In a restaurant delivery robot, the battery slides out forwards between two uprights on the chassis plate. Each upright holds the parts that close this way out. Design one that serves on both sides.

Heights are from the chassis plate's top, on the upright's centre line:
- It stands on the steel chassis plate, and its front face is the mounting face.
- Battery retainer: M5 screw from the front at 15 mm, undone at each battery change.
- Plastic door, which covers the retainer: M4 screw from the front at 35 mm, also undone at each battery change.
- Main switch, on the right side only: snaps into a 15 x 34 mm upright window centred at 64 mm.
- Room: the battery passes 17 mm to one side of the centre line, the body's skirt is 22 mm to the other, and a plastic ring overhead begins at 93 mm.
- Loads: 20 N from a finger on the switch, 8 N from the battery under braking.
- Indoors, with damp and cleaning.
- 4,000 a year.

A flat plate does the whole job, so I cut it by laser from 3 mm S235 and weld its foot to the chassis plate. It is 30 mm wide, which leaves 2 mm beside the passing battery and 7.5 mm of steel on each side of the switch window. At 88 mm high it leaves 7 mm above the window and stays under the ring.

The finger's 20 N at 64 mm gives 1.3 N m at the foot; the battery's 8 N acts lower down and the other way. Over 45 mm3 of section modulus the finger causes 28 MPa, and the switch moves about 0.1 mm.

The retainer's screw is undone often and holds the battery, so it gets a pressed-in nut in a 6.4 mm hole. The door's M4 is undone as often but only clamps plastic, so it is tapped straight into the sheet; the four threads that this gives are enough. Both uprights have the window, so there is one part for left and right. The top corners are rounded 4 mm, and paint protects it after welding.

CAD program (build123d, mm):

```python
"""Bay wing. An upright that takes the gate (the battery retainer), the door and, on the right, the main switch.

z counts from the floor, so the chassis plate's top is at z = 75. The front face is at y = 198 and looks along +y; the centre line is at x = 0.
"""

from build123d import *

SHEET = 3
BASE_Z = 70
BASE_T = 5
BASE_TOP = BASE_Z + BASE_T
WING_Y = 198
WING_W = 30
WING_TOP = 163
GATE_Z = 90
DOOR_SCREW_Z = 110
SWITCH_Z = 139
SWITCH_HOLE = (15, 34)
CLINCH_D = 6.4


def across(y):
    """The sketch plane (x, z) at y; its normal is -y."""
    return Plane.XZ.offset(-y)


with BuildPart() as wing:
    with BuildSketch(across(WING_Y)) as outline:
        with Locations((0, BASE_TOP)):
            Rectangle(WING_W, WING_TOP - BASE_TOP, align=(Align.CENTER, Align.MIN))
        fillet(outline.vertices().group_by(Axis.Y)[-1], 4)
        with Locations((0, SWITCH_Z)):
            Rectangle(*SWITCH_HOLE, mode=Mode.SUBTRACT)
        for z, d in ((GATE_Z, CLINCH_D), (DOOR_SCREW_Z, 4)):  # the last is M4
            with Locations((0, z)):
                Circle(d / 2, mode=Mode.SUBTRACT)
    extrude(amount=SHEET)

result = wing.part
```
